Between the cylinder and the guide head of a four-jaw air gripper, one part must carry four bell cranks and guide the piston rod. Heights are from its underside, which closes a 22 mm counterbore in the cylinder. Each crank is 3.04 mm thick with a 3.5 mm hub radius and turns on a 3 × 10 mm hardened pin, lying tangentially at radius 14 mm and height 6 mm, one every quarter turn. Its 3.4 mm round nose reaches inward 10 mm and swings 2 mm up and down; its other arm points up into the jaws, whose floor is at 12.5 mm.

The rod's 9.93 mm collar and cap slide 4 mm along the axis with up to 36 N of side load, and a pin can see 314 N. Four M3 screws pass at 45 degrees to the cranks on a 29 mm circle, and two 2.5 mm dowels at radius 16.5 mm, 28 and 208 degrees from one crank. The head above is 50 mm across. Yearly need: 1,000.

Pivots and rod guide must agree with each other, so one piece of 7075-T6 holds both. It is turned from bar with its 10 mm guide, then a cross is milled on top of a 4 mm disc and all is hard anodised but the four pin holes and the round dowel hole. Those are plugged, because the coat takes 0.025 mm from a fit: it would shrink the 2.52 mm dowel hole to 2.495 mm, too tight for its dowel, and overstress the cheeks round the pressed pins.

Each arm of the cross is a fork. It is 10 mm wide, the length of the pin, so a pressed pin ends flush. The hole is reamed in line through both cheeks, which share 314 N over about 5.9 mm of a 3 mm pin, less its rounded ends: 18 MPa. The 3.4 mm slot goes down to 2 mm above the underside, because the nose drops to 2.3 mm. It runs outward as a pocket, so a crank can be slid in to the rod.

The guide is 11.5 mm tall and stays 1 mm under the jaws' floor. One dowel has a round hole and the other a slot, so small errors in their spacing don't bind.

The part in FreeCAD (millimetres):

```python
"""Plate. It carries the four pivots and the rod's guide."""

import math
import FreeCAD as App
import Part
from FreeCAD import Vector

QUARTERS = (0, 90, 180, 270)
LEAD_IN, LONG_LEAD_IN = 0.3, 0.5  # chamfers on edges and on the mouths of holes; the long one where pieces meet under the head
PLAY = 0.05  # running and pilot fits
COAT = 0.025  # what hard anodising takes from a fit
SLIP = 0.02  # round a dowel in a reamed hole
SPOT_ANGLE = 118
SCREW_CIRCLE = 29
SCREW_HOLE = 3.4
DOWEL_D = 2.5
DOWEL_RADIUS = 16.5
DOWEL_ANGLE = 28
DOWEL_SLOT_L = 3.2  # plate and head each have a reamed hole for one dowel and a slot for the other
PLATE_D, PLATE_H, PLATE_EDGE = 48, 4, 0.5
CROSS_D, CROSS_H, CROSS_R = 36, 5.5, 4.2  # a raised cross: each arm is the fork of a lever, and as wide as its pin is long
FORK_SLOT_W, POCKET_DEPTH, POCKET_END = 3.4, 2, 19  # the fork's slot runs on as a pocket, in which the lever is slid to the rod
FORK_LEAD_AT = 12  # the slot has a lead-in from this radius outward
GUIDE_D, GUIDE_BOSS_D, GUIDE_BOSS_H = 10, 14.6, 7.5  # H7 bore that guides the rod below and above its neck
PIVOT_RADIUS, PIVOT_H = 14, 2  # from the axis, and above the plate
PIN_D, PIN_L, PIN_HOLE = 3, 10, 2.99  # ISO 8734 m6, pressed into the reamed holes of both cheeks of a fork
COATED_PLAY = PLAY + COAT

ORIGIN = Vector(0, 0, 0)
UP, DOWN = Vector(0, 0, 1), Vector(0, 0, -1)


def polar(radius, angle):
    return radius * math.cos(math.radians(angle)), radius * math.sin(math.radians(angle))


SCREWS = [polar(SCREW_CIRCLE / 2, a + 45) for a in QUARTERS]
DOWELS = [polar(DOWEL_RADIUS, DOWEL_ANGLE + a) for a in QUARTERS[::2]]


def point_of(d, angle):
    """The height of a drill's point."""
    return d / 2 / math.tan(math.radians(angle / 2))


def bored(d, depth, point, direction):
    """A hole with a chamfered mouth, from a point into the part."""
    hole = Part.makeCylinder(d / 2, depth, point, direction)
    return hole.fuse(Part.makeCone(d / 2 + LEAD_IN, d / 2, LEAD_IN, point, direction))


def rims(part, d, z):
    """The circular edges of that diameter about the z axis, at that height."""
    return [e for e in part.Edges
            if isinstance(e.Curve, Part.Circle)
            and abs(2 * e.Curve.Radius - d) < 1e-4 and (e.Curve.Center - Vector(0, 0, z)).Length < 1e-4]


def slot_outline(length, width, z):
    """A slot along x, with that length between the centres of its ends."""
    x, r = length / 2, width / 2
    return Part.Wire([
        Part.LineSegment(Vector(-x, -r, z), Vector(x, -r, z)).toShape(),
        Part.Arc(Vector(x, -r, z), Vector(x + r, 0, z), Vector(x, r, z)).toShape(),
        Part.LineSegment(Vector(x, r, z), Vector(-x, r, z)).toShape(),
        Part.Arc(Vector(-x, r, z), Vector(-x - r, 0, z), Vector(-x, -r, z)).toShape(),
    ])


def raised_cross(height):
    arm = Part.makeBox(2 * CROSS_D, PIN_L, height, Vector(-CROSS_D, -PIN_L / 2, 0))
    cross = arm.fuse(arm.rotated(ORIGIN, UP, 90)).removeSplitter()
    corners = [e for e in cross.Edges if math.hypot(e.CenterOfMass.x, e.CenterOfMass.y) < PIN_L]
    cross = cross.makeFillet(CROSS_R, corners)
    return cross.common(Part.makeCylinder(CROSS_D / 2, height))


cross_top, boss_top = PLATE_H + CROSS_H, PLATE_H + GUIDE_BOSS_H
plate = Part.makeCylinder(PLATE_D / 2, PLATE_H)
plate = plate.fuse(raised_cross(cross_top)).removeSplitter()
plate = plate.fuse(Part.makeCylinder(GUIDE_BOSS_D / 2, boss_top)).removeSplitter()
plate = plate.makeChamfer(PLATE_EDGE, rims(plate, PLATE_D, 0))
plate = plate.makeChamfer(LONG_LEAD_IN, rims(plate, GUIDE_BOSS_D, boss_top))
plate = plate.cut(bored(GUIDE_D, boss_top, Vector(0, 0, boss_top), DOWN))

# the forks' slots
fork_slot = Part.Face(slot_outline(2 * POCKET_END, FORK_SLOT_W, PLATE_H - POCKET_DEPTH)).extrude(Vector(0, 0, boss_top))
for angle in QUARTERS[:2]:
    plate = plate.cut(fork_slot.rotated(ORIGIN, UP, angle))

# their lead-ins
lead_length = POCKET_END - FORK_LEAD_AT
fork_lead = Part.makeLoft([
    slot_outline(lead_length, FORK_SLOT_W - 2 * LEAD_IN, cross_top - 2 * LEAD_IN),
    slot_outline(lead_length, FORK_SLOT_W + 2 * LEAD_IN, cross_top),
], True, True)
fork_lead.translate(Vector((FORK_LEAD_AT + POCKET_END) / 2, 0, 0))
for angle in QUARTERS:
    plate = plate.cut(fork_lead.rotated(ORIGIN, UP, angle))

mouth = PIN_D + 2 * LEAD_IN
for angle in QUARTERS[:2]:
    for x in (PIVOT_RADIUS, -PIVOT_RADIUS):
        start, along = Vector(x, -PIN_L / 2, PLATE_H + PIVOT_H), Vector(0, 1, 0)
        pin_hole = Part.makeCylinder(PIN_HOLE / 2, PIN_L, start, along)
        spot = Part.makeCone(mouth / 2, 0, point_of(mouth, SPOT_ANGLE), start, along)
        plate = plate.cut(pin_hole.rotated(ORIGIN, UP, angle))
        plate = plate.cut(spot.rotated(ORIGIN, UP, angle))

slot_w = DOWEL_D + COATED_PLAY
slot_l = DOWEL_SLOT_L - slot_w
dowel_slot = Part.Face(slot_outline(slot_l, slot_w, 0)).extrude(Vector(0, 0, PLATE_H))
dowel_lead = Part.makeLoft([
    slot_outline(slot_l, slot_w + 2 * LEAD_IN, 0),
    slot_outline(slot_l, slot_w, LEAD_IN),
], True, True)
for tool in (dowel_slot, dowel_lead):
    plate = plate.cut(tool.rotated(ORIGIN, UP, DOWEL_ANGLE + 180).translated(Vector(*DOWELS[1], 0)))

plate = plate.cut(bored(DOWEL_D + SLIP, PLATE_H, Vector(*DOWELS[0], 0), UP))
for x, y in SCREWS:
    plate = plate.cut(bored(SCREW_HOLE, PLATE_H, Vector(x, y, PLATE_H), DOWN))

result = plate.removeSplitter()
Part.show(result)
```
